- Presses one or two 1.5 mm² wires, each about 1.6 mm thick, onto a switch terminal.
- Datum: the axis of its M3 screw.
- The terminal's pad is 6.5 mm wide, 0.9 mm thick, and reaches 3.35 mm above and below the screw. Below, a window 3.4 mm wide continues past it; above, the pad ends.
- The case behind the pad has wells 4.1 mm wide above and below, at least 1.5 mm deep.
- Wires come in from the side, one above the screw and one below, and must not escape as it tightens.
- A case wall stands 3.4 mm from the screw on one side.
- The plate must not turn with the screw.
- Damp air. Four in each switch, 400,000 a year.

A flat washer would push the wires outward and turn with the screw. Two ears, bent back past the pad, cure both faults.

The ears stand 7.0 mm apart inside, which clears the pad by 0.15 mm at each end and leaves a lane of 2 mm between screw and ear for each wire. They are 2.4 mm long. With a 1.6 mm wire under the plate they still overlap the pad by 0.8 mm, so the lane stays closed. With no wire they go 1.5 mm into the wells. At 3 mm wide the lower one passes the window with 0.2 mm on each side, and bears on the window's side after about 3° when the screw tries to turn the plate.

The plate is 6.2 mm wide, which clears the case wall, and has a 3.2 mm hole. DC01 steel, 0.76 mm thick, is stiff enough for the short span and bends sharply. It is pierced, notched and bent in a progressive die, then zinc plated against the damp.

The part in CadQuery (millimetres):

```python
"""Clamp plate, drawn as bent: Z runs along the screw's axis toward its head, and +Y is the brief's "above"."""

import cadquery as cq

PLAY = 0.15
PAD_L = 6.7
PLATE_W, PLATE_L, PLATE_T, PLATE_R, PLATE_HOLE = 6.2, PAD_L + 2 * PLAY, 0.76, 0.4, 3.2  # a lane of 2 mm on each side of the screw
EAR_W = 3
EAR_H = 2.4
UP = (True, True, False)

inside = (
    cq.Workplane("XY", origin=(0, 0, -EAR_H))
    .box(EAR_W, PLATE_L, EAR_H, centered=UP)
    .edges("|X and >Z")
    .fillet(PLATE_R)
)

plate = (
    cq.Workplane("XY", origin=(0, 0, -EAR_H))
    .box(EAR_W, PLATE_L + 2 * PLATE_T, EAR_H + PLATE_T, centered=UP)
    .edges("|X and >Z")
    .fillet(PLATE_R + PLATE_T)
    .cut(inside)
    .union(cq.Workplane("XY").box(PLATE_W, PLATE_L - 2 * PLATE_R, PLATE_T, centered=UP))
    .faces(">Z")
    .workplane()
    .hole(PLATE_HOLE)
)

result = plate
```
